A sensing glove measures the right thumb's bend with a slider that runs along the ball of the thumb. This part guides the slider and is held by straps alone. Datum: the axis of the thumb's ball, a cylinder of 14 mm radius and 24 mm length; lengths run toward the thumb tip, from a zero 13 mm from the cylinder's wrist end.

Requirements:
- Leave 1 mm for the straps under the part.
- Slider travel 22 mm, centred at +3 mm, parallel to the axis, stopped at both ends.
- Slider shoe 10 × 16 × 1.4 mm, sole 21.6 mm from the axis; a 3 mm fin rises 2 mm off centre toward the back of the hand, beside a central 5 mm boss.
- Sensor strip 7 × 0.5 × 32 mm, surface 0.3 mm under the sole, leads toward the wrist. They leave from a potted block at the strip's end, 4.5 mm wide, 3 mm long and 1.7 mm deep from the strip's surface down.
- Depending on the hand, a palm strap crosses between -13 and +14 mm, and a second strap, on the side toward the back of the hand only, between +2 and +30 mm. Each pulls with about 4 N.
- Rod force under 1 N, 33 mm from the axis.
- Ten a year, worn indoors.

Straps are the only fixing, so the part has to sit on the thumb's ball without tipping. A 1.6 mm shell of 15 mm inner radius wraps the ball with room for the 1 mm strap. On the side toward the back of the hand it runs out into a flat wing.

A row of nine 1.5 mm stitch holes along the wing, from -15 to +25 mm, meets both straps wherever they cross. A second row of five lies on the far side of the rail. The palm strap is sewn to both rows, so its tension holds the part down on either side of the slider's pull.

The rail is 39 mm long: the 22 mm travel, 5 mm in front and 12 mm behind for shoe and stop screw. Its T-slot gives the shoe 0.2 mm of play on each face. The lips close in at the front to stop the boss.

PLA, filament printed on the wrist end, suits ten a year. Shell and slot are then upright walls.

The part in CadQuery (millimetres):

```python
"""Right thumb bracket."""

import math
import cadquery as cq

THENAR_R = 14
THUMB_TRAVEL = 22
STRIP_W = 7
STRIP_T = 0.5
POTTING_W = 4.5
POTTING_T = 1.7
SHELL_T = 1.6
FIT = 0.2
SHOE_W, SHOE_T, SHOE_L, WIPER_BOSS_D = 10, 1.4, 16, 5
RAIL_W, BED_H, LEDGE_H, LIP_T, RIB_CHAMFER = 13, 1.8, 2.4, 1.2, 0.8
SHOE_H = LEDGE_H + FIT
RAIL_H = SHOE_H + SHOE_T + FIT + LIP_T
RAIL_BACK, RAIL_FRONT = 12, 5
STOP_X, STOP_D, STOP_L, STOP_HOLE, STOP_PILOT, STOP_BOSS_D = 4.9, 2.2, 8, 2.4, 1.7, 5.4
THUMB_RAIL_Z, THUMB_RISER = 3, 4
WING_ANGLE, WING_W, HEEL_ANGLE, BEAD_D = 50, 7, 36, 2.2
BRACKET_FROM, BRACKET_TO, WING_TIP = THUMB_RAIL_Z - THUMB_TRAVEL / 2 - RAIL_BACK, 20.5, 31
STITCH_D = 1.5
STITCH_PITCH = 5
WING_STITCHES, WING_STITCH_Z = 9, 5  # the row spans the palm strap and the thumb strap of either hand
HEEL_STITCHES, HEEL_STITCH_ANGLE = 5, 30
FIN_T = 3
FIN_X = -2
STRAP_T = 1


def stop_place(stroke):
    """The screw that closes a rail at the wrist end, in the rail's frame."""
    return cq.Workplane("XZ", origin=(STOP_X, -RAIL_H, -(stroke + SHOE_L + STOP_D) / 2))


def rail_block(stroke, depth):
    """Long at the wrist end, where it is cut off flush with its plate."""
    back = -stroke / 2 - RAIL_BACK - 4
    return (
        cq.Workplane("XY", origin=(0, -RAIL_H, back))
        .box(RAIL_W, RAIL_H + depth, stroke / 2 + RAIL_FRONT - back, centered=(True, False, False))
        .edges("|Z and <Y")
        .chamfer(RIB_CHAMFER)
        .edges(">Z")
        .edges("<Y")
        .chamfer(RIB_CHAMFER - 0.2)
        .union(stop_place(stroke).circle(STOP_BOSS_D / 2).extrude(-(RAIL_H + depth - 1.5)))
    )


def rail_hollow(stroke):
    """A T-slot for the slider's shoe above a closed bed for the strip. The lips close in at the front and stop the wiper's boss"""
    back, front, up = -stroke / 2 - RAIL_BACK - 5, stroke / 2 + RAIL_FRONT + 2 * FIT, (True, False, False)
    fin_side, fin_face, boss_side = FIN_X - FIN_T / 2 - FIT, FIN_X + FIN_T / 2 + FIT, WIPER_BOSS_D / 2 + FIT
    stop = stroke / 2 + WIPER_BOSS_D / math.sqrt(2)
    bed = cq.Workplane("XY", origin=(0, LIP_T - RAIL_H, -front)).box(
        STRIP_W + 2 * FIT, RAIL_H - LIP_T - BED_H, 2 * front, centered=up
    )
    shoe = cq.Workplane("XY", origin=(0, LIP_T - RAIL_H, back)).box(
        SHOE_W + 2 * FIT, SHOE_T + 2 * FIT, front - back, centered=up
    )
    slot = (
        cq.Workplane("XZ", origin=(0, -LEDGE_H, 0))
        .polyline(
            [
                (fin_side, back),
                (boss_side, back),
                (boss_side, stop - boss_side),
                (fin_face, stop - fin_face),
                (fin_face, front),
                (fin_side, front),
            ]
        )
        .close()
        .extrude(RAIL_H)
    )
    potting = cq.Workplane("XY", origin=(0, -BED_H - STRIP_T - 1.5 * FIT, back)).box(
        POTTING_W + 2 * FIT, POTTING_T + 2 * FIT, -stroke / 2 - RAIL_FRONT - back, centered=up
    )
    return (
        bed.union(shoe)
        .union(slot)
        .union(potting)
        .union(stop_place(stroke).circle(STOP_HOLE / 2).extrude(-(RAIL_H - LEDGE_H)))
        .union(stop_place(stroke).circle(STOP_PILOT / 2).extrude(-(STOP_L + 0.5)))
    )


def make_right_thumb_bracket():
    inner = THENAR_R + STRAP_T
    outer = inner + SHELL_T
    rail = (0, -inner - THUMB_RISER, THUMB_RAIL_Z)
    block = rail_block(THUMB_TRAVEL, THUMB_RISER + 3).mirror("YZ").translate(rail)
    hollow = rail_hollow(THUMB_TRAVEL).mirror("YZ").translate(rail)

    # the shell is drawn with its wing along X, then turned into place
    heel = math.radians(-90 - HEEL_ANGLE - WING_ANGLE)
    shell = (
        cq.Workplane("XY", origin=(0, 0, BRACKET_FROM))
        .moveTo(0, -outer)
        .lineTo(WING_W, -outer)
        .tangentArcPoint((WING_W, -inner), relative=False)
        .lineTo(0, -inner)
        .tangentArcPoint((inner * math.cos(heel), inner * math.sin(heel)), relative=False)
        .tangentArcPoint((outer * math.cos(heel), outer * math.sin(heel)), relative=False)
        .tangentArcPoint((0, -outer), relative=False)
        .close()
        .extrude(WING_TIP - BRACKET_FROM)
    )
    bead = (
        cq.Workplane("XY", origin=(0, 0, BRACKET_FROM))
        .moveTo(WING_W, -inner - BEAD_D / 2 - 0.1)
        .circle(BEAD_D / 2)
        .extrude(WING_TIP - BRACKET_FROM)
    )
    sweep_up = (
        cq.Workplane("XZ")
        .moveTo(-9, BRACKET_TO - 1)
        .threePointArc((-1, BRACKET_TO + 2.5), (WING_W - 5, WING_TIP + 0.5))
        .lineTo(-30, WING_TIP + 0.5)
        .lineTo(-30, BRACKET_TO - 1)
        .close()
        .extrude(30, both=True)
    )
    wing_stitches = (
        cq.Workplane("XZ")
        .center(WING_W - 3, WING_STITCH_Z)
        .rarray(1, STITCH_PITCH, 1, WING_STITCHES)
        .circle(STITCH_D / 2)
        .extrude(30, both=True)
    )
    heel_stitches = (
        cq.Workplane("XZ")
        .rarray(1, STITCH_PITCH, 1, HEEL_STITCHES)
        .circle(STITCH_D / 2)
        .extrude(inner + 2 * SHELL_T)
        .rotate((0, 0, 0), (0, 0, 1), -HEEL_STITCH_ANGLE)
    )
    below = cq.Workplane("XY", origin=(0, 0, BRACKET_FROM)).rect(80, 80).extrude(-20)

    return (
        shell.union(bead)
        .cut(sweep_up)
        .cut(wing_stitches)
        .rotate((0, 0, 0), (0, 0, 1), WING_ANGLE)
        .cut(heel_stitches)
        .union(block.cut(below))
        .cut(cq.Workplane("XY").circle(inner).extrude(WING_TIP, both=True))
        .cut(hollow)
    )


result = make_right_thumb_bracket()
```
